Cold water pipes leave our cabinet through its roof and mustn't drip condensation on it. Cover the top length of each pipe: two per unit, 600 a year.

The pipe is stainless, 152.4 mm outside and vertical. Measure down from its upper end. A pipe clamp's top face is at 271 mm, and your cover may sit on it. From 248 mm downwards a roof beam passes the pipe, its face 91.2 mm from the pipe's axis. The roof sheet lies just above the beam, and its opening will be cut to suit you.

Water may be at 10 °C, with room air at 27 °C and a dew point of 17 °C. The pipe's end is welded to the site's pipe after delivery, so the fitter has to be able to clear that end on the spot.

The surface has to stay above 17 °C, and moist air must not get through to the pipe. Closed-cell foam tube does both, provided that its ends are glued to the pipe all round; left loose, it would let air in along the pipe. It is bought as tube and cut to length.

The beam sets the thickness. It leaves 91.2 − 76.2 = 15 mm beside the pipe, so I take 14 mm and keep 1 mm clear. The sleeve is then 180.4 mm outside.

That is enough. The foam resists heat with about 0.42 m²K/W and the air film with about 0.17, so the surface sits near 27 − 17 × 0.17 ÷ 0.59 = 22 °C.

The sleeve is 271 mm long, from the clamp up to the pipe's end, and passes through the roof in one piece. A fitter can cut its top back with a knife before welding. Bare pipe at 10 °C would sweat and drip on the roof, so once the weld is cool the fitter must glue the cut end to the pipe and cover the bare length with the same foam, its joints glued too. The clamp below it stays bare, so some sweating there is possible.

The part in CadQuery (millimetres):

```python
"""Insulation. Its lower end, on the clamp, is z = 0; the pipe's upper end is at z = 271."""

import cadquery as cq

H = 2060
RAIL_H = 76
TUBE = {4: (101.6, 2.1), 6: (152.4, 2.8), 8: (203.2, 4.8), 12: (304.8, 6)}  # size: outside, wall
FOAM = 14
PRIMARY_TOP = 2308
SADDLE_H = 30
CLAMP_Z = H - RAIL_H / 2

length = PRIMARY_TOP - CLAMP_Z - SADDLE_H / 2

result = (
    cq.Workplane("XY")
    .circle(TUBE[6][0] / 2 + FOAM)
    .circle(TUBE[6][0] / 2)
    .extrude(length)
)
```
